We need a closure for the underside of a welding robot's base. Above it lies a room where the cable harness twists as the robot turns; dust and spatter must stay out.

The iron base has a round opening of 302 mm. Round it is a recess, 326 mm across and 5 mm deep, measured from the foot's underside. In the recess's floor are four M4 threads, 10 deep, on a 313 mm circle, at 45° to the base's sides. The foot stands flat on a steel table, so nothing may project below it, fastener heads included.

The only load is the weight of loose cables. The piece is fitted before the robot is bolted down. 300 a year.

This is a flat disc, so it is cut by laser from S235 sheet and zinc plated against rust.

The recess depth sets the thickness. An M4 button head is 2.2 mm high. With 2 mm sheet the stack is 4.2 mm and stays 0.8 mm clear of the table. With 3 mm sheet it would be 5.2 mm, and the base would rock on the screw heads.

The disc is 325 mm across, 0.5 mm smaller all round than its recess, so it drops in without fitting. It overlaps the opening's rim by 11.5 mm. Four 4.5 mm holes match the threads and leave 3.75 mm of metal to the edge. Only loose cables rest on the plate, so it needs no ribs or bends.

The screws stand 221 mm apart, and between them bare sheet on iron would let dust through. So the plate is bedded on a bead of liquid gasket, laid all round the recess's floor inside the screws. The screws squeeze it to a thin film, so the heads stay clear of the table.

The model, in CadQuery:

```python
"""Floor plate. Shuts the cable cellar from below; z = 0 is its lower face, 3 mm above the foot's underside."""

import cadquery as cq

CLEAR = {3: 3.4, 4: 4.5, 5: 5.5, 6: 6.6, 8: 9, 10: 11, 12: 13.5}
FLOOR_RECESS = (326, 5)
FLOOR_T = 2
FLOOR_BOLTS = (4, 313, 45)  # count, pitch circle diameter, start angle

count, d, start = FLOOR_BOLTS

result = (
    cq.Workplane("XY")
    .circle(FLOOR_RECESS[0] / 2 - 0.5)
    .extrude(FLOOR_T)
    .faces(">Z")
    .workplane(origin=(0, 0, FLOOR_T))
    .polarArray(d / 2, start, 360, count)
    .hole(CLEAR[4])
)
```
